Design the body of a small robot's gripper, which sits on the end of its lifting arm. Datum: the centre of the arm's end face. We build 500 a year for dry classrooms.

The arm is an I section, 10 mm high, with an upright web 2 mm thick, 6 mm clear between its flanges and an M3 hole 5 mm behind the end. An M3 × 10 bolt and a 2 mm square nut are to hold the gripper.

A servo stands shaft-down, its case 22.8 mm across the arm by 12.4 mm, centred 14.2 mm ahead. The underside of its ears is 5 mm up; 2.2 × 6.5 screws pass them 14.3 mm to each side. One jaw hangs on its shaft. The other turns about an upright axis 14.2 mm ahead and 17.2 mm to the right, between 5.3 and 12.3 mm down, with a bore of 6.7 mm. A 2.9 × 9.5 screw and a 0.8 mm washer retain it. If this second jaw alone is blocked and the servo stalls, its pivot takes 37 N.

At one per robot I print it in PETG, with the servo's seat on the bed and the jaw's pivot pointing up.

The main body is a frame, 32.6 × 16.4 × 10 mm, round a window with 0.25 mm of room for the case. Its ends are 4.65 mm thick, enough for the ear screws.

The second jaw turns on a 6.4 mm stub under a ledge. The stub ends 12.6 mm down, so the washer leaves the jaw 0.3 mm of float above and below. At stall, 37 N about 5.5 mm below the ledge bend it with 204 N mm, or 8 MPa. That is low enough even across the layers, and the retaining screw runs up its core.

A fork 5.6 mm high straddles the arm's web, with a gap of 2.1 mm. The prong under the nut is thin and the one under the bolt's head thick, which makes 9.8 mm with the nut, just within the bolt's 10. Behind the frame a shoulder 10 mm high butts against the arm's end and keeps the gripper from nodding.

The part in build123d (millimetres):

```python
"""Gripper housing. A frame for the servo, a ledge with the idler jaw's pivot, and a fork that straddles the arm's web."""

from build123d import *

WALL = 2
HOLE_PITCH = 5
M3_HOLE = 3.2
STRIP_T = 2
PRINT_PLAY = 0.3
TAB_FACE = WALL / 2 + STRIP_T  # from the middle of the arm's web to the thin prong's outer face, where the nut sits
LEFT, RIGHT = SIDES = (-1, 1)
SERVO_L = 22.8
SERVO_W = 12.4
SERVO_AXIS = 6.1
SERVO_MID = SERVO_AXIS - SERVO_L / 2
EAR_T = 2
EAR_SPAN = 28.6
SERVO_ROOM = 0.25  # round the case in a printed window
HORN_TOP = 15.7
LEAD_IN = 0.4
HOUSING_X, HOUSING_D, HOUSING_W, HOUSING_H, HOUSING_EDGE = -14.2, 16.4, 32.6, 10, 0.5
NECK_W, FORK_L, FORK_H, FORK_GAP = 9.6, 10, 5.6, 2.1
LEDGE_T, LEDGE_Y, LEDGE_R = 2.2, 23.5, 2
STUB_D, STUB_RISE, STUB_PILOT, STUB_PILOT_DEPTH = 6.4, 4, 2.5, 10  # the idler jaw's pivot
EAR_PILOT = 1.9
EAR_PILOT_DEPTH = 6
MODULE = 1.5
TEETH = 15
PITCH_R = MODULE * TEETH / 2
JAW_PLATE = 3.6
DRIVEN_JAW_Y = SERVO_MID
IDLER_JAW_Y = DRIVEN_JAW_Y + 2 * PITCH_R
GRIP_SERVO_Z = HOUSING_H / 2 + EAR_T
JAW_BOTTOM = GRIP_SERVO_Z - HORN_TOP - JAW_PLATE
STUB_END = JAW_BOTTOM - PRINT_PLAY
UP = (Align.CENTER, Align.CENTER, Align.MIN)

low = -HOUSING_H / 2
with BuildPart() as housing:
    with Locations((HOUSING_X, 0)):
        Box(HOUSING_D, HOUSING_W, HOUSING_H)
    chamfer(housing.edges().filter_by(Axis.Z), HOUSING_EDGE)
    with BuildSketch(Plane.XY.offset(low)) as ledge:
        with Locations((HOUSING_X, 0)):
            Rectangle(HOUSING_D, LEDGE_Y, align=(Align.CENTER, Align.MIN))
        fillet(ledge.vertices().group_by(Axis.Y)[-1], LEDGE_R)
    extrude(amount=LEDGE_T)
    with Locations((HOUSING_X, IDLER_JAW_Y, STUB_END)):
        Cylinder(STUB_D / 2, low + STUB_RISE - STUB_END, align=UP)
    chamfer(housing.edges().group_by(Axis.Z)[0], PRINT_PLAY)
    Box(-HOUSING_X, NECK_W, HOUSING_H, align=(Align.MAX, Align.CENTER, Align.CENTER))
    with BuildSketch() as fork:  # the thin prong carries the nut, the thick one the bolt's head
        for inner, outer in ((-FORK_GAP / 2, -TAB_FACE), (FORK_GAP / 2, NECK_W / 2)):
            with Locations((FORK_L / 2, (inner + outer) / 2)):
                Rectangle(FORK_L, abs(outer - inner))
        chamfer(fork.vertices().group_by(Axis.X)[-1], LEAD_IN)
    extrude(amount=FORK_H / 2, both=True)
    with Locations((HOUSING_X, 0)):
        Box(SERVO_W + 2 * SERVO_ROOM, SERVO_L + 2 * SERVO_ROOM, HOUSING_H, mode=Mode.SUBTRACT)
    with Locations(*[(HOUSING_X, side * EAR_SPAN / 2, -low) for side in SIDES]):
        Hole(EAR_PILOT / 2, EAR_PILOT_DEPTH)
    with Locations((HOUSING_X, IDLER_JAW_Y, STUB_END)):
        Hole(STUB_PILOT / 2, STUB_PILOT_DEPTH)
    with Locations(Location((HOLE_PITCH, 0, 0), (90, 0, 0))):
        Hole(M3_HOLE / 2)

result = housing.part
```
